A 6.4 kg battery has to stand above the motor drivers in a robot's base. Design what carries it; 40 a year.

Origin: middle of the floor plate's top, y lengthwise. Drivers and their cables fill 200 across, 280 long and 109 high. The floor has M5 threads at (±125, ±135). Side walls stand at x ±158, and their flanges lie on the floor, reaching in to x ±138.

The battery is 190 x 260 mm and stands directly on your part, inside a cradle. The cradle is an open frame, 205 x 275 mm outside, with an 18 mm boss round each M5 screw. Four 2.9 mm screws enter the cradle from below at (±30, ±134). Two M5 screws come down through it at (-65, -142) and (65, 142), and need a thread in your part, since nobody can hold a nut there.

With its handle the battery is 145 high. The handle should end 20 to 40 mm under a hatch at 290. Allow for 3 g sideways when the robot hits something. The drivers warm the air below. It is dry in there.

A table over the drivers can be one bent sheet, so I cut it by laser from 3 mm 5052 and fold it four times: two feet, two sides and a top.

The top lies 118 mm above the floor. That leaves 115 mm clear below for the 109 of drivers and cables, and puts the handle 27 mm under the hatch. Inside, the sides are 212 apart.

Each side is arched, so it stands on two legs 40 mm wide. This saves weight, and with the open ends it lets warm air out. The 150 x 216 mm window in the top only saves weight, since the battery covers it. The strips left round the window still carry the battery's edges, 20 mm at each side and 22 at each end, the cradle and all six upper screws.

At 3 g, battery and cradle push sideways with about 195 N, or 49 N a leg. Over 115 mm of height and a section of 60 mm³ that is 93 MPa, about half of what 5052-H32 stands. Two self-clinching nuts take the battery's screws. In the dry it needs no coating.

The part in FreeCAD (millimetres):

```python
"""Battery bridge. Carries the battery over the drivers, close under the hatch. z = 0 is the ground, 87 below the floor plate's top."""

import math

import FreeCAD as App
import Part
from FreeCAD import Vector

PLATE_T = 5
FLOOR_Z = 82
FLOOR_TOP = FLOOR_Z + PLATE_T
BATTERY = (190, 260, 115)
BATTERY_SCREWS = [(-65, -142), (65, 142)]
BRIDGE_T, BRIDGE_X, BRIDGE_FOOT_X, BRIDGE_Y, BRIDGE_TOP, BRIDGE_LEG, BRIDGE_ARCH = 3, 109, 135, 155, 205, 40, 182
BRIDGE_SCREWS = [(x, y) for x in (-125, 125) for y in (-135, 135)]
CRADLE_SCREW = (30, 134)
CLEARANCE = {3: 3.4, 4: 4.5, 5: 5.5, 6: 6.6, 8: 9.0}
CLINCH_HOLE = {5: 6.4}  # for self-clinching nuts
X, Y, Z = Vector(1, 0, 0), Vector(0, 1, 0), Vector(0, 0, 1)


def across(axis, at, u, v):
    """The point (u, v) on the plane across an axis: (y, z) across x, (x, z) across y, (x, y) across z."""
    return {"x": Vector(at, u, v), "y": Vector(u, at, v), "z": Vector(u, v, at)}[axis]


def outline(axis, at, corners):
    """A face through corners (u, v), or (u, v, radius) where they are rounded."""
    points = [across(axis, at, *corner[:2]) for corner in corners]
    arcs = []
    for i, corner in enumerate(corners):
        point = points[i]
        if len(corner) == 2:
            arcs.append((point, point, point))
            continue
        radius = corner[2]
        before = (point - points[i - 1]).normalize()
        after = (points[(i + 1) % len(points)] - point).normalize()
        half_turn = before.getAngle(after) / 2
        reach = radius * math.tan(half_turn)
        inward = (after - before).normalize()
        middle = point + inward * (radius / math.cos(half_turn) - radius)
        arcs.append((point - before * reach, middle, point + after * reach))

    edges = []
    for i, (start, middle, end) in enumerate(arcs):
        if len(corners[i]) == 3:
            edges.append(Part.Arc(start, middle, end).toShape())
        edges.append(Part.LineSegment(end, arcs[(i + 1) % len(arcs)][0]).toShape())
    return Part.Face(Part.Wire(edges))


def both_sides(half):
    """The corners of one side, followed by their mirror image."""
    return half + [(-u, *rest) for u, *rest in half[::-1]]


def prism(axis, start, end, corners):
    return outline(axis, start, corners).extrude({"x": X, "y": Y, "z": Z}[axis] * (end - start))


def level(points, z):
    return [Vector(x, y, z) for x, y in points]


def four(*points):
    return [(sx * x, sy * y) for x, y in points for sy in (-1, 1) for sx in (-1, 1)]


def holes(diameter, depth, way, points):
    return [Part.makeCylinder(diameter / 2, depth, point, way) for point in points]


# The folded sheet: its lower face, then its upper face
face = both_sides([
    (BRIDGE_FOOT_X, FLOOR_TOP),
    (BRIDGE_X - BRIDGE_T, FLOOR_TOP, 2 * BRIDGE_T),
    (BRIDGE_X - BRIDGE_T, BRIDGE_TOP - BRIDGE_T, BRIDGE_T),
])
back = both_sides([
    (BRIDGE_FOOT_X, FLOOR_TOP + BRIDGE_T),
    (BRIDGE_X, FLOOR_TOP + BRIDGE_T, BRIDGE_T),
    (BRIDGE_X, BRIDGE_TOP, 2 * BRIDGE_T),
])
bridge = prism("y", -BRIDGE_Y, BRIDGE_Y, face + back[::-1])

# The opening in the top and the arch between the legs
length, width = BATTERY[0] - 40, BATTERY[1] - 44
opening = both_sides([(length / 2, -width / 2, 12), (length / 2, width / 2, 12)])
bridge = bridge.cut(prism("z", BRIDGE_TOP - BRIDGE_T, BRIDGE_TOP, opening))
arch = both_sides([(BRIDGE_Y - BRIDGE_LEG, FLOOR_TOP), (BRIDGE_Y - BRIDGE_LEG, BRIDGE_ARCH, 20)])
bridge = bridge.cut(prism("x", -BRIDGE_FOOT_X, BRIDGE_FOOT_X, arch))

bridge = bridge.cut(
    holes(CLEARANCE[5], BRIDGE_T, Z, level(BRIDGE_SCREWS, FLOOR_TOP))
    + holes(CLINCH_HOLE[5], BRIDGE_T, -Z, level(BATTERY_SCREWS, BRIDGE_TOP))
    + holes(CLEARANCE[3], BRIDGE_T, -Z, level(four(CRADLE_SCREW), BRIDGE_TOP))
)

result = bridge
Part.show(result)
```
